This cover closes the gear space of an RC servo, holds the upper ends of its shafts and carries the mounting, where 118 N of arm pull is taken out. Take x from the output axis and z from the servo's underside. The 40.4 x 20 mm housing, centred on x = 10, meets it at z = 27.6, and four 2 mm thread-forming screws rise there to z = 33.8 at x = -7.9 and 27.9, y = ±7.7. The housing's lip, 37.84 x 17.44 mm and 0.8 mm high, and its two side tongues at x = 7 to 15, up to z = 30.4, enter the cover with 0.08 mm play a side and locate it. A 6 x 10 x 2.5 mm bearing starts at z = 36.8 and takes 222 N sideways. Knurled 4.04 mm bushes at x = 11 and 20.3 have flange seats at z = 36.3, and the pin at x = 11 ends at z = 38.3. A 17 mm gear turns below z = 33.3; its 2.2 mm peg, at 6 mm radius and up to z = 36, must stop 100 degrees either side of -x against 197 N. A 15.1 mm wheel turns about x = 11 at z = 33.8 to 35.8. Four 4 mm mounting screws stand on 48 x 9.2 mm, centred on x = 10. A label, 10.4 mm along x, 15.6 mm across and 0.2 mm thick, is stuck into the top at x = 18. Yearly need: 200,000.

Bearing seat, bush seats, stops and mounting ears all have to keep their places relative to each other, so they are one injection moulding in PA6-GF30, with walls of about 1.2 mm.

The bearing's seat is 9.97 mm, 0.03 mm tight on the outer ring, with a 0.3 mm lead-in. The bushes press into 4 mm seats. A bulge over x = 11 gives the longer pin room and still leaves 0.7 mm of cover above it.

Two lugs 4 mm thick reach down to z = 34 and overlap the peg by 2 mm. They run into the side walls, which take the 197 N, and are cored with 1.2 mm holes against sink marks. Near the wheel they are cut back by 0.25 mm.

The ears are 2.4 mm thick and span 56.2 mm, with 4.2 mm holes open to the ends by 2.4 mm slots. A 0.9 mm rib stiffens each ear at its root. Tapered pilot holes 7.5 mm deep let the screws reach 6.2 mm in.

CAD program (build123d, mm):

```python
"""Top cover."""

from math import asin, degrees, radians, tan
from build123d import *

case_l, case_w, corner_r = 40.4, 20, 0.5
case_x = 10  # middle of the case, from the output axis
draft = 0.5
edge_r = 0.2
upper_seam = 27.6
wall = 1.2
inner_r, floor_r = 0.6, 0.3  # inside corners: upright, and where a wall meets its floor
screw_inset = 2.3
screw_dx, screw_dy = case_l - 2 * screw_inset, case_w - 2 * screw_inset
screw_hole_d, pilot_d, post_r = 2.2, 1.6, 2.1
lead_in = 0.3
ear_z, ear_t, ear_span, ear_r = 27.8, 2.4, 56.2, 2
mount_dx, mount_dy, mount_d, mount_slot = 48, 9.2, 4.2, 2.4  # standard servo mounting pattern
ear_rib_t, ear_rib_l, ear_rib_h = 0.9, 6.6, 1.7
ejector_d, ejector_h, ejector_dx = 2.8, 0.1, 49.6
shoulder_z, plate_z, plate_inset = 36.6, 36.85, 0.45
platform_d, platform_z, platform_blend_r = 20.1, 38.7, 4
boss_d, boss_z, crown_d, crown_z, shaft_hole_d = 13.2, 39.9, 11.4, 40.15, 6.2
panel_x0, panel_x1, panel_w, panel_z = 11.6, 24.8, 17.7, 39.2
bulge_d, bulge_x, arc_r = 4.7, 11.3, 6.4
label_x, label_l, label_w, label_t, label_r, label_gap = 18, 10.4, 15.6, 0.2, 0.5, 0.3
ceiling_z = platform_z - wall
pilot_depth = 7.5
lug_t, lug_z, lug_core_d, lug_core_at = 4, 34, 1.2, (7.1, 1.7)  # stop lugs, cored against sink
backlash = 0.015
moulded_backlash = 0.02
wide_backlash = 0.045  # one hobbed gear of each mesh is cut thinner, to run free on the centres of a moulded case
pinion_2_teeth, wheel_3_teeth = (0.3, 13, 0.4, backlash), (0.3, 49, -0.4, wide_backlash)
pinion_3_teeth, output_teeth = (0.4, 14, 0.3, wide_backlash), (0.4, 41, -0.3, moulded_backlash)


def centres(a, b):
    return a[0] * (a[1] + b[1]) / 2


def tip_d(teeth):
    module, count, shift, _ = teeth
    return module * (count + 2 + 2 * shift)


centre_x = centres(output_teeth, pinion_3_teeth)
far_x = centre_x + centres(wheel_3_teeth, pinion_2_teeth)
deck_z = 25.7
deck_t = 1.4
deck_under = deck_z - deck_t
wheel_gap = 0.25
rib_t = 1
pin_d = 2
centre_pin_l = 14
bush_d = 4
bush_l = 2.2
bush_flange_t = 0.3
end_float, shaft_float = 0.2, 0.2  # of the compound gears and of the output shaft
wheel_1_t, wheel_2_t, wheel_3_t = 1, 1.2, 2
face_gap = 0.6
pinion_3_l = 3.9
pinion_1_l = wheel_2_t + 2 * face_gap
gear_1_z = deck_under + bush_l
gear_3_z = gear_1_z + wheel_1_t + pinion_1_l
wheel_3_z = gear_3_z + pinion_3_l
upper_bush_z = wheel_3_z + wheel_3_t + end_float
upper_bearing = (6, 10, 2.5)
ring_press = 0.03
output_z = 28.6
hub_h = 8
bearing_z = output_z + hub_h + shaft_float
stop_d = 2.2
stop_radius = 6
stop_angle = 100
ON_BASE = (Align.CENTER, Align.CENTER, Align.MIN)
UNDER_TOP = (Align.CENTER, Align.CENTER, Align.MAX)
slope = tan(radians(draft))
screw_places = [(case_x + i * screw_dx / 2, j * screw_dy / 2) for i in (-1, 1) for j in (-1, 1)]


def level(z):
    return Plane.XY.offset(z)


def top_edges(builder):
    return builder.edges().group_by(Axis.Z)[-1]


def case_plan(z, inset=0, radius=corner_r):
    with BuildSketch(level(z)) as plan:
        with Locations((case_x, 0)):
            RectangleRounded(case_l - 2 * inset, case_w - 2 * inset, radius)
    return plan.sketch


def corner_plan(z, radius):
    """The four corners of the case, each out to a radius round its screw."""
    size = 12
    with BuildSketch(level(z)) as plan:
        with Locations((case_x, 0)), GridLocations(screw_dx + size - 2 * radius, screw_dy + size - 2 * radius, 2, 2):
            RectangleRounded(size, size, radius)
    return plan.sketch


def turned(points):
    """A half section of (radius, height) points, to revolve about Z."""
    with BuildSketch(Plane.XZ) as section:
        with BuildLine():
            Polyline(*points, close=True)
        make_face()
    return section.sketch


def seat_section(d, mouth_z, end_z, mouth=lead_in):
    """Half section of a bore with a lead-in at its mouth."""
    inward = mouth if end_z > mouth_z else -mouth
    return turned([(0, mouth_z), (d / 2 + mouth, mouth_z), (d / 2, mouth_z + inward), (d / 2, end_z), (0, end_z)])


def seat(d, mouth_z, end_z, mouth=lead_in):
    with BuildPart() as bore:
        revolve(seat_section(d, mouth_z, end_z, mouth))
    return bore.part


def rounded_pad(sketch, height):
    """A raised pad with draft and an eased top edge."""
    with BuildPart() as pad:
        extrude(sketch, height, taper=draft)
        fillet(top_edges(pad), edge_r * 0.75)
    return pad.part


def disc_plan(z, d, x=0):
    with BuildSketch(level(z)) as plan:
        with Locations((x, 0)):
            Circle(d / 2)
    return plan.sketch


def strip_plan(z, x0, x1, width, radius=corner_r / 2):
    with BuildSketch(level(z)) as plan:
        with Locations(((x0 + x1) / 2, 0)):
            RectangleRounded(x1 - x0, width, radius)
    return plan.sketch


ear_top = ear_z + ear_t
room_top = plate_z - wall
mouth_z = bearing_z - shaft_float
bush_seat_z = upper_bush_z + bush_flange_t
lug_angle = 180 - stop_angle - degrees(asin(stop_d / 2 / stop_radius))
with BuildPart() as room:
    extrude(case_plan(upper_seam, wall, inner_r), room_top - upper_seam, taper=draft)
    fillet(top_edges(room), floor_r)
    extrude(corner_plan(room_top, post_r + slope * (room_top - upper_seam)), upper_seam - room_top, taper=draft, mode=Mode.SUBTRACT)
    for plan in (disc_plan(room_top, platform_d - 2 * wall - 0.4), strip_plan(room_top, 0, panel_x1 - wall, panel_w - 2.1, inner_r), disc_plan(room_top, 2 * (arc_r - wall), far_x)):
        extrude(plan, ceiling_z - room_top, taper=2 * draft)
    # Bearing seat, bush bosses and the two stop lugs
    extrude(disc_plan(ceiling_z, upper_bearing[1] + 2 * wall), mouth_z - ceiling_z, taper=draft, mode=Mode.SUBTRACT)
    for x in (centre_x, far_x):
        extrude(disc_plan(ceiling_z, bush_d + 2 * rib_t, x), bush_seat_z - ceiling_z, taper=draft, mode=Mode.SUBTRACT)
    with BuildSketch(level(ceiling_z)):
        for side, hand in ((1, Align.MAX), (-1, Align.MIN)):
            with Locations(Rot(Z=side * lug_angle)):
                with Locations((upper_bearing[1] / 2 + lead_in + 0.05, 0)):
                    Rectangle(case_w / 2, lug_t, align=(Align.MIN, hand))
                with Locations((lug_core_at[0], -side * lug_core_at[1])):
                    Circle(lug_core_d / 2, mode=Mode.SUBTRACT)
        with Locations((centre_x, 0)):
            Circle(tip_d(wheel_3_teeth) / 2 + wheel_gap, mode=Mode.SUBTRACT)
    extrude(amount=lug_z - ceiling_z, taper=draft, mode=Mode.SUBTRACT)
with BuildPart() as ears:
    add(rounded_pad(strip_plan(ear_z, case_x - ear_span / 2, case_x + ear_span / 2, case_w - 2 * slope * (ear_z - upper_seam), ear_r), ear_t))
    with BuildSketch(level(ear_z)):
        with Locations((case_x, 0)):
            with GridLocations(mount_dx, mount_dy, 2, 2):
                Circle(mount_d / 2)
            with GridLocations(mount_dx + 2 * mount_d, mount_dy, 2, 2):
                Rectangle(2 * mount_d, mount_slot)
    extrude(amount=ear_t, mode=Mode.SUBTRACT)
    with Locations((case_x, 0, ear_z)), GridLocations(ejector_dx, 1, 2, 1):
        Cylinder(ejector_d / 2, ejector_h, align=ON_BASE, mode=Mode.SUBTRACT)
with BuildPart() as ear_ribs:
    root = case_l / 2 - wall / 2
    with BuildSketch(Plane.XZ.shift_origin((case_x, 0, 0))):
        Polygon((root, ear_top - wall), (case_l / 2 + ear_rib_l, ear_top - wall), (case_l / 2 + ear_rib_l, ear_top), (root, ear_top + ear_rib_h), align=None)
        mirror(about=Plane.YZ)
    extrude(amount=ear_rib_t / 2, both=True)
    fillet([e for e in ear_ribs.edges() if e.length > ear_rib_l and e.center().Z > ear_top], ear_rib_t / 3)
with BuildSketch(level(room_top)) as platform:
    Circle(platform_d / 2)
    Rectangle(panel_x1 - wall, panel_w - 0.1, align=(Align.MIN, Align.CENTER))
    fillet(platform.vertices().filter_by(lambda v: 0 < v.X < platform_d / 2), platform_blend_r)
with BuildPart() as cover:
    add(rounded_pad(case_plan(upper_seam), shoulder_z - upper_seam))
    add(rounded_pad(case_plan(shoulder_z, plate_inset, corner_r / 2), plate_z - shoulder_z))
    # Round platform, flush with the side walls and blended into the deck
    add(rounded_pad(platform.sketch, platform_z - room_top))
    extrude(case_plan(upper_seam), crown_z - upper_seam, taper=draft, mode=Mode.INTERSECT)
    add(rounded_pad(disc_plan(shoulder_z, 2 * arc_r, far_x), platform_z - shoulder_z))
    # Label panel, bulge over the centre pin, stepped bearing boss
    add(rounded_pad(strip_plan(shoulder_z, panel_x0, panel_x1, panel_w), panel_z - shoulder_z))
    add(rounded_pad(disc_plan(shoulder_z, bulge_d, bulge_x), panel_z - shoulder_z))
    add(rounded_pad(disc_plan(shoulder_z, boss_d), boss_z - shoulder_z))
    add(rounded_pad(disc_plan(shoulder_z, crown_d), crown_z - shoulder_z))
    extrude(strip_plan(panel_z, label_x - label_l / 2 - label_gap, label_x + label_l / 2 + label_gap, label_w + 2 * label_gap, label_r), -label_t, mode=Mode.SUBTRACT)
    add([ears.part, ear_ribs.part])
    add(room.part, mode=Mode.SUBTRACT)
    seat_r, seat_top = (upper_bearing[1] - ring_press) / 2, bearing_z + upper_bearing[2]
    revolve(turned([(0, mouth_z), (seat_r + lead_in, mouth_z), (seat_r, mouth_z + lead_in), (seat_r, seat_top), (seat_r - 0.7, seat_top), (seat_r - 0.8, seat_top + 0.15),
                    (shaft_hole_d / 2, seat_top + 0.15), (shaft_hole_d / 2, crown_z), (0, crown_z)]), mode=Mode.SUBTRACT)
    # Seats for the bushes, and room for the centre pin's tip under the bulge
    with Locations((centre_x, 0), (far_x, 0)):
        add(seat(bush_d, bush_seat_z, upper_bush_z + bush_l), mode=Mode.SUBTRACT)
    with Locations((centre_x, 0, deck_under + centre_pin_l + end_float)):
        Cylinder(pin_d / 2 + 0.1, bush_l, align=UNDER_TOP, mode=Mode.SUBTRACT)
    with BuildSketch(level(upper_seam)):
        with Locations(*screw_places):
            Circle(pilot_d / 2 + 0.04)
    extrude(amount=pilot_depth, taper=draft, mode=Mode.SUBTRACT)
    with Locations(level(upper_seam)), Locations(*screw_places):
        Cone(screw_hole_d / 2, pilot_d / 2, lead_in, align=ON_BASE, mode=Mode.SUBTRACT)

result = cover.part
```
